- Job: the floor of a small outdoor wind turbine. It ties three posts together, carries the lower bearing and is bolted down in strong wind.
- Datum: the turbine's axis and the plate's underside. Post lines at 90, 210 and 330 degrees.
- Posts: 20 wide and 10 deep radially, centred at radius 147, each with two M4 threads at radius 145, 6.8 either side of the post line.
- Rubber feet: 20 across, 12 high, on the post lines at radius 127, each with an M4 screw from below that reaches 4.6 above the underside.
- Owner's M5 socket screws: radius 137 along each post line, 11 either side, each through a spacer under the plate, 8 across and 12 high like the feet.
- Bearing housing from below: 18.8 spigot, 37 flange, three M3 threads at radius 15 on the post lines.
- Load: 44 N sideways, 190 above the plate.
- Rain and frost. 1,500 a year.

The feet's screws come from below and need a thread in the plate itself. In 2 mm steel an M4 thread has nearly three turns, so I use galvanised DX51D and save three nuts. It is laser cut, tapped, folded and painted.

The 44 N push makes about 8 N m at the plate, and a flat sheet would flex. Three edges are folded down to 8 overall, with an inside radius of 2, one thickness. They end 6 below the underside, so the 12 mm feet still hold them clear of the table. The corners are clipped at 153, 1 mm beyond the posts' outer faces.

The M5 holes are 5.5 and the post holes 4.5. A socket head of 8.5 just clears the post, so the bolts pull right at its foot. The housing's spigot passes a 19 hole, and its three screws are countersunk.

The part in FreeCAD (millimetres):

```python
"""Base plate. Of steel, so that the feet screw straight into it. Two anchor bolts at each post hold it down, and raise the frame's sway to 26 Hz."""

from math import cos, radians, sin
import FreeCAD as App
import Part
from FreeCAD import Vector

M4 = 4
M4_CLEAR = 4.5
M5_CLEAR = 5.5
SINK_D, SINK_HOLE = 6.72, 4  # seat of an ISO 10642 M3 head; the wide hole leaves a land in 2 mm sheet
POST_R, POST_ANGLES = 147, (90, 210, 330)
PORTS = [(-2, -6.8), (-2, 6.8)]
PLATE_T, PLATE_SIDE, PLATE_CORNER = 2, 89, 153  # thickness; from the axis to a flange and to a corner
FLANGE_L, FLANGE_H, FLANGE_BEND, FLANGE_SLOPE, FLANGE_ROUND = 249, 8, 2, 4, 6
FLAT_SIDE = PLATE_SIDE - PLATE_T - FLANGE_BEND
FOOT_R = 127
ANCHOR_R, ANCHOR_SIDE = 137, 11  # holes for two M5 anchor bolts right at the foot of each post
HOUSING_HOLE = 19
HOUSING_SCREW_R = 15


def polar(r, angle):
    return r * cos(radians(angle)), r * sin(radians(angle))


def circle_of(r, count, start=0):
    return [polar(r, start + i * 360 / count) for i in range(count)]


def turned(point, angle):
    x, y = point
    c, s = polar(1, angle)
    return x * c - y * s, x * s + y * c


POST_HOLES = [turned((POST_R + x, y), a) for a in POST_ANGLES for x, y in PORTS]
FOOT_HOLES = [polar(FOOT_R, a) for a in POST_ANGLES]
ANCHOR_HOLES = [turned((ANCHOR_R, side * ANCHOR_SIDE), a) for a in POST_ANGLES for side in (-1, 1)]
HOUSING_HOLES = circle_of(HOUSING_SCREW_R, 3, POST_ANGLES[0])


def triangle(apothem, rotation):
    """A triangular plate, with a corner at the given angle."""
    corners = [Vector(x, y, 0) for x, y in circle_of(2 * apothem, 3, rotation)]
    return Part.Face(Part.makePolygon(corners + corners[:1])).extrude(Vector(0, 0, PLATE_T))


def flange_straight():
    """The straight part of a flange, hanging from the bend."""
    half = FLANGE_L / 2
    y, top, bottom = PLATE_T - PLATE_SIDE, -FLANGE_BEND, PLATE_T - FLANGE_H
    corners = [
        Vector(-half, y, top),
        Vector(FLANGE_SLOPE - half, y, bottom),
        Vector(half - FLANGE_SLOPE, y, bottom),
        Vector(half, y, top),
    ]
    straight = Part.Face(Part.makePolygon(corners + corners[:1])).extrude(Vector(0, -PLATE_T, 0))
    lower_corners = [
        e for e in straight.Edges
        if all(abs(v.Z - bottom) < 1e-6 for v in e.Vertexes)
        and abs(e.Vertexes[0].X - e.Vertexes[-1].X) < 1e-6
    ]
    return straight.makeFillet(FLANGE_ROUND, lower_corners)


def bend_point(y, z):
    """A point of the bend's profile, measured from the axis of the bend."""
    return Vector(-FLANGE_L / 2, y - FLAT_SIDE, z - FLANGE_BEND)


def holes(points, diameter):
    return [Part.makeCylinder(diameter / 2, PLATE_T, Vector(x, y, 0)) for x, y in points]


bend_outer = FLANGE_BEND + PLATE_T
bend_profile = Part.Wire([
    Part.LineSegment(bend_point(0, FLANGE_BEND), bend_point(0, bend_outer)).toShape(),
    Part.Arc(bend_point(0, bend_outer), bend_point(*polar(bend_outer, 135)), bend_point(-bend_outer, 0)).toShape(),
    Part.LineSegment(bend_point(-bend_outer, 0), bend_point(-FLANGE_BEND, 0)).toShape(),
    Part.Arc(bend_point(-FLANGE_BEND, 0), bend_point(*polar(FLANGE_BEND, 135)), bend_point(0, FLANGE_BEND)).toShape(),
])
flange = Part.Face(bend_profile).extrude(Vector(FLANGE_L, 0, 0)).fuse(flange_straight())

# The flat middle of the plate, with its holes.
plate = triangle(FLAT_SIDE, 90).common(triangle(PLATE_CORNER, -90))
sinks = [
    Part.makeCone(SINK_D / 2, 0, SINK_D / 2, Vector(x, y, PLATE_T), Vector(0, 0, -1))
    for x, y in HOUSING_HOLES
]
for tool in (
    holes([(0, 0)], HOUSING_HOLE)
    + holes(POST_HOLES, M4_CLEAR)
    + holes(ANCHOR_HOLES, M5_CLEAR)
    + holes(FOOT_HOLES, M4)
    + holes(HOUSING_HOLES, SINK_HOLE)
    + sinks
):
    plate = plate.cut(tool)

for angle in (0, 120, 240):
    plate = plate.fuse(flange.rotated(Vector(0, 0, 0), Vector(0, 0, 1), angle))

result = plate.removeSplitter()
Part.show(result)
```
